This is the lower leg of a hand-posed puppet, from knee to ankle, built round drinking straws.

Datum: knee pin axis. x runs to the ankle, y across, z to the front. Black straws are 7.2 mm in diameter.
- Knee pin at x = 0, z = 0; ankle pin at x = 75, z = 1.
- Bone straw at z = 8.3, from x = 8 to 62.
- Cross straws behind it at x = 18, 39 and 59.5, z = 1. The first two carry a liner that closes the leg from behind.
- A 6.2 mm bendy straw slides inside the bone and comes out of its lower end. It must be guided there. Its bellows bends in front of the knee pin.
- The thigh's walls pass outside, 20.6 mm apart at the knee pin.
- The ankle piece between the walls is 10.2 mm wide.
- Knee bends 90 degrees; shin and foot load it with 2.4 mN m.
- White; 50 a year.

Five cross straws and a bone have to keep their places in a limb that weighs almost nothing. I fold one blank of 2 mm white EVA foam into a long U over a warm form. Every cross straw gets a 6.35 mm punched hole in each wall, tight enough to hold it by friction.

The U is 20 mm wide at the knee, 0.3 mm a side inside the thigh, and tapers to 18.6 at the ankle. That leaves 14.6 mm inside for the ankle piece.

The crown starts 9 mm below the knee pin. Above that only the side walls go on, as ears, so the bellows can bend without pressing on foam. At the ankle the crown also stops short, and a tab folds in behind the bone's end. Its 6.35 mm hole guides the 6.2 mm straw with 0.15 mm of play.

The walls are deepest at the calf and shallower at the ankle. They run about 6 mm past the ankle pin's axis, which leaves nearly 3 mm of foam beyond the hole.

The model, in CadQuery:

```python
"""Shin. Here z = 0 is the crown's outer face; the knee pin's axis lies at x = 0, z = -14.5."""

from math import cos, radians, tan
import cadquery as cq

FOAM = 2  # closed-cell EVA craft foam
PIN_HOLE = 6.35
SLIT = 1.5  # knife slits are opened to this width
CROSS = 7.3  # between the axes of two straws that cross
BONE_DEPTH = 6.2
PIN_DEPTH = BONE_DEPTH + CROSS
HINGE_CROSS = 8.3  # at knee and elbow: the bent bellows cuts the corner, and still passes its pin by 0.2
HINGE_DEPTH = BONE_DEPTH + HINGE_CROSS
FOLD_R = 2  # inside radius of a tab's fold
TAB_OUT = FOLD_R + FOAM  # from a tab's root to its outer face
TAB_DEPTH, RELIEF_R = 14, 0.6
SHIN_PINS_X, ANKLE_X = (18, 39, 59.5), 75
SHIN_WIDE, SHIN_R, SHIN_CROWN_X = (20, 18.6), 5.5, (9, 63.2)
SHIN_TAB = 10.8
SHIN_EDGE = ((-6, 23, 10), (2, 29, 9), (15, 29.5, 20), (78.5, 24.3, 4), (81.5, 19, 4))


def k_factor(radius):
    return 0.38 if radius <= FOAM else 0.43 if radius <= 3 * FOAM else 0.5


def allowance(angle, radius):
    return radians(angle) * (radius + k_factor(radius) * FOAM)


def strip(x0, x1, y0, y1):
    points = [cq.Vector(x0, y0), cq.Vector(x1, y0), cq.Vector(x1, y1), cq.Vector(x0, y1)]
    return cq.Face.makeFromWires(cq.Wire.makePolygon(points, close=True))


def curled(zone, angle, radius):
    """The part of a blank that lies in a bend, in the bend's frame; its cut edges stay square to the sheet."""
    box, outer, length = zone.BoundingBox(), radius + FOAM, allowance(angle, radius)
    neutral = length / radians(angle)

    def seen_from_axis(height):
        def spot(p):
            return cq.Vector(p.x, height * tan((p.y - length / 2) / neutral), height - outer)

        def edge(e):
            way = e.tangentAt(0)
            if e.geomType() == "LINE" and min(abs(way.x), abs(way.y)) < 1e-6:
                return cq.Edge.makeLine(*(spot(p) for p in e.positions([0, 1])))
            return cq.Edge.makeSpline([spot(p) for p in e.positions([k / 16 for k in range(17)])])

        return cq.Wire.assembleEdges([edge(e) for e in zone.outerWire().Edges()])

    heights = (radius * cos(radians(angle / 2)) / 2, outer + 1)
    wedge = cq.Solid.makeLoft([seen_from_axis(h) for h in heights], True)
    return (
        cq.Workplane("YZ", origin=(box.xmin - 1, 0, -outer))
        .circle(outer)
        .circle(radius)
        .extrude(box.xlen + 2)
        .intersect(cq.Workplane(obj=wedge))
        .rotate((0, 0, -outer), (-1, 0, -outer), angle / 2)
        .solids()
        .val()
    )


def folded(flat, bends):
    """The blank with its bends made, in the order listed.

    The foam left of the line from start to end curls down through an angle, round an inside radius.
    """
    down, solids = cq.Vector(0, 0, -FOAM), []
    for start, end, angle, radius in bends:
        line = cq.Vector(*end) - cq.Vector(*start)
        frame = cq.Location(cq.Plane(origin=(*start, 0), xDir=line.toTuple(), normal=(0, 0, 1)))
        outer, length = radius + FOAM, allowance(angle, radius)
        band = strip(0, line.Length, 0, length).moved(frame)
        beyond = (
            frame
            * cq.Location((0, 0, -outer))
            * cq.Location((0, 0, 0), (1, 0, 0), -angle)
            * cq.Location((0, -length, outer))
            * frame.inverse
        )
        zone = flat.intersect(band).Faces()[0]
        solids.append(curled(zone.moved(frame.inverse), angle, radius).moved(frame))
        flat, flap = sorted(flat.cut(band).Faces(), key=lambda f: f.moved(frame.inverse).Center().y)
        solids.append(cq.Solid.extrudeLinear(flap, down).moved(beyond))
    return cq.Solid.extrudeLinear(flat, down).fuse(*solids, tol=1e-4).clean()


def land(x):
    """Half the flat of the crown."""
    wide = SHIN_WIDE[0] + (SHIN_WIDE[1] - SHIN_WIDE[0]) * x / ANKLE_X
    return wide / 2 - SHIN_R


def flat_spot(x, depth):
    """Where a point of the +y wall lies in the blank."""
    along = cq.Vector(1, land(1) - land(0)).normalized()
    across = cq.Vector(-along.y, along.x)
    run = (x - across.x * (SHIN_R - FOAM / 2)) / along.x
    spot = cq.Vector(0, land(0)) + along * run + across * (allowance(90, SHIN_R - FOAM) + depth - SHIN_R)
    return spot.x, spot.y


def ear(x, radius=0):
    """A point on the top edge of an ear, which is cut clear of the crown's bend."""
    return (*flat_spot(x, SHIN_R + 0.2), radius)


def outline(*corners):
    """A blank that is symmetric about x, from its corners (x, y, radius) on the +y side."""
    corners = [*((x, -y, radius) for x, y, radius in corners), *reversed(corners)]
    face = cq.Face.makeFromWires(cq.Wire.makePolygon([cq.Vector(x, y) for x, y, _ in corners], close=True))
    for x, y, radius in corners:
        if radius:
            corner = min(face.Vertices(), key=lambda v: (v.Center() - cq.Vector(x, y)).Length)
            face = face.fillet2D(radius, [corner])
    return face


def tab_reach(depth):
    """From a tab's root to what lies at that depth once it is folded."""
    return allowance(90, FOLD_R) + depth - TAB_OUT


SHIN_HOLES = [flat_spot(0, HINGE_DEPTH), *(flat_spot(x, PIN_DEPTH) for x in (*SHIN_PINS_X, ANKLE_X))]

# The tab's root is as wide as the flat of the crown, with round reliefs.
start, root = SHIN_CROWN_X
neck, relief = land(root) - 0.1, root - SLIT / 2
blank = outline(
    ear(start),
    ear(-8, 1.5),
    *SHIN_EDGE,
    ear(80.5, 5),
    ear(relief),
    (relief, neck, RELIEF_R),
    (root + SLIT / 2, neck, 0),
    (root + 3, SHIN_TAB / 2, 0),
    (root + tab_reach(TAB_DEPTH), SHIN_TAB / 2, 1),
)

# The knee flexure's tail slides in the tab's hole, with 0.15 of play.
holes = [(x, side * y) for x, y in SHIN_HOLES for side in (1, -1)] + [(root + tab_reach(BONE_DEPTH), 0)]
blank = cq.Face.makeFromWires(
    blank.outerWire(),
    [cq.Wire.makeCircle(PIN_HOLE / 2, cq.Vector(x, y, 0), cq.Vector(0, 0, 1)) for x, y in holes],
)

half = SHIN_TAB / 2 + 0.2
x0, x1 = start - 1, root
bends = [
    ((root, half), (root, -half), 90, FOLD_R),
    ((x0, land(x0)), (x1, land(x1)), 90, SHIN_R - FOAM),
    ((x1, -land(x1)), (x0, -land(x0)), 90, SHIN_R - FOAM),
]

result = cq.Workplane(obj=folded(blank, bends))
```
